A freezer cabinet, built 400 a year, needs its right side, which carries up to 630 N of cold box and hood to a plinth 103 mm up, and the handwheel's belt channel on its inner face. In mm back from the front / up from the floor, the hood sits on a line rising 8° from 0/950, the front panel stands at 270 below 575, the rear panel at 723, and an apron's edge runs through 0/950, 0/762 and 270/575. Plinth, panel and hood screws stand 21 mm in from the outer face; a 17 mm shaft passes at 148/893, a 7 mm lock nose 66 mm above it and a 16 mm hose at 660/375, and a condensing unit behind the lower part needs air, partly through a 170 x 180 mm grille at 385/215, with no gap for a 12 mm finger.

The wall meets plinth, hood and two panels square to itself, so it is one 1.52 mm DC01 sheet, laser-cut, folded and powder-coated, which needs no press tool at 400 a year. Four 32 mm flanges stiffen its edges and reach past the screws, 21 mm in. They stop 8 mm short of each corner, so that neighbouring bends do not run into each other. The front edges along the apron have no flange, because the apron is welded to the wall's inner face.

Seven groups of eight slots, 75 x 5 mm, pass air and keep a 12 mm finger out. The grille covers a further opening of 138 x 148 mm.

The shaft hole is 20 mm, 1.5 mm clear all round, so the shaft runs in its bearings and not on the sheet. The lock nose gets 8.5 mm and the hose 18 mm.

CAD program (build123d, mm):

```python
"""Right wall. x runs from the cabinet's middle, so the outer face stands at 395; y runs back from the front and z up from the floor."""

from math import cos, radians, tan
from build123d import *

SKIN = 1.52
HEAVY = 3.04
PILOT = 3.2
BREAK = 0.25  # on the cut edges of the cabinet's panels
X, Y, Z = Vector(1, 0, 0), Vector(0, 1, 0), Vector(0, 0, 1)
WIDTH = 790
DEPTH = 725
HALF, REAR = WIDTH / 2, DEPTH - SKIN
INNER = HALF - SKIN
CASTOR_Z = 100
PLINTH_Z = CASTOR_Z + HEAVY
KNEE_Y, KNEE_Z, APRON_Z = 270, 575, 762
SEAM_Z, SEAM_SLOPE, FLANGE = 950, 8, 32
SCREW_X = 374
FRONT_SCREWS = [(s * SCREW_X, z) for s in (-1, 1) for z in (120, 328, 536)]
REAR_SCREWS = [(s * SCREW_X, z) for s in (-1, 1) for z in (130, 570, 1010)]
WALL_SCREWS = [(s * SCREW_X, y) for s in (-1, 1) for y in (595, 695)] + [(s * SCREW_X, 292) for s in (-1, 1)]
VENTS = [(340, 362), (440, 362), (545, 362), (525, 262), (640, 262), (525, 167), (640, 167)]
GRILLE, GRILLE_SIZE = (385, 215), (170, 180)
GRILLE_SCREWS = [(GRILLE[0] + a * 76, GRILLE[1] + b * 81) for a in (-1, 1) for b in (-1, 1)]
SEAM = Pos(0, 0, SEAM_Z) * Rot(SEAM_SLOPE, 0, 0)
HOOD_SCREWS = [(s * SCREW_X, y) for s in (-1, 1) for y in (455, 680)]
TILT = 30
HOSE_OUT = (660, 375)
TOME = Pos(86, 350, 857) * Rot(-TILT, 0, 0)
CRANK_Y = 57
CRANK_Z = -69.5
CENTRES = 250
CRANK_AT, WHEEL_AT = ((TOME * Pos(0, y, CRANK_Z)).position for y in (CRANK_Y, CRANK_Y - CENTRES))
BOLT_R = 66


def seam(y):
    return SEAM_Z + y * tan(radians(SEAM_SLOPE))


def seats(way, at, points):
    """Places on the plane at that distance along an axis, each facing that way."""
    axis = [abs(c) for c in way].index(1)
    return [Plane((*p[:axis], at, *p[axis:]), z_dir=way).location for p in points]


def holes(d, depth, places):
    with Locations(*places):
        Hole(d / 2, depth)


def prism(plane, points, amount, both=False, mode=Mode.ADD):
    extrude(plane * Face(Wire.make_polygon(points)), amount, dir=plane.z_dir, both=both, mode=mode)


def folded(plane, points, t, amount, both=False, radius=1):
    """Bent sheet whose middle runs through the points; the inner radius is in thicknesses."""
    with BuildSketch() as section:
        with BuildLine():
            FilletPolyline(*points, radius=(radius + 0.5) * t)
        trace(line_width=t)
    extrude(plane * section.sketch, amount, dir=plane.z_dir, both=both)


def deburred(part, t, size):
    """Sheet with its cut edges broken on both sides; round holes are left."""
    across = lambda edge: abs(edge.length - t) < 1e-4
    cut = [edge for face in part.faces() if face.edges().filter_by(across) for edge in face.edges() if not across(edge) and not edge.is_closed]
    return part.chamfer(size, None, cut) if size else part


def make_wall(broken):
    """What the two side walls share: four flanges and the vents."""
    bend, h = 2 * SKIN, SKIN / 2
    drop = bend / cos(radians(SEAM_SLOPE))
    with BuildPart() as web:
        prism(Plane.YZ.offset(INNER), [(KNEE_Y + bend, PLINTH_Z + bend), (REAR - bend, PLINTH_Z + bend), (REAR - bend, seam(REAR - bend) - drop), (0, SEAM_Z - drop),
                                       (0, APRON_Z), (KNEE_Y, KNEE_Z), (KNEE_Y + bend, KNEE_Z)], SKIN)
        with BuildSketch(Plane.YZ.offset(INNER)):
            with Locations(*VENTS), GridLocations(10, 0, 8, 1):
                SlotOverall(75, 5, rotation=90)
            with Locations(GRILLE):
                RectangleRounded(GRILLE_SIZE[0] - 32, GRILLE_SIZE[1] - 32, 5)
        extrude(amount=SKIN, mode=Mode.SUBTRACT)
    with BuildPart() as wall:
        add(deburred(web.part, SKIN, broken))
        for a, b in (((KNEE_Y, PLINTH_Z), (REAR, PLINTH_Z)), ((REAR, PLINTH_Z), (REAR, seam(REAR))), ((REAR, seam(REAR)), (0, SEAM_Z)), ((KNEE_Y, KNEE_Z), (KNEE_Y, PLINTH_Z))):
            edge = Vector(0, *b) - Vector(0, *a)
            with BuildPart(mode=Mode.PRIVATE) as flange:
                folded(Plane(Vector(HALF, *a), X.cross(edge), edge).offset(8), [(bend + 1, -h), (h, -h), (h, -FLANGE)], SKIN, edge.length - 16)
            add(deburred(flange.part, SKIN, broken))
        holes(PILOT, SKIN, seats(X, HALF, GRILLE_SCREWS) + seats(-Y, KNEE_Y, FRONT_SCREWS) + seats(Y, REAR, REAR_SCREWS))
        holes(7, SKIN, seats(-Z, PLINTH_Z, WALL_SCREWS))
        holes(6, SKIN, [SEAM * p for p in seats(Z, 0, HOOD_SCREWS)])
    return wall.part


broken = BREAK

with BuildPart() as wall:
    add(make_wall(broken))
    for d, points in ((20, [(WHEEL_AT.Y, WHEEL_AT.Z)]), (8.5, [(WHEEL_AT.Y, WHEEL_AT.Z + BOLT_R)]), (18, [HOSE_OUT])):
        holes(d, SKIN, seats(X, HALF, points))

result = wall.part
```
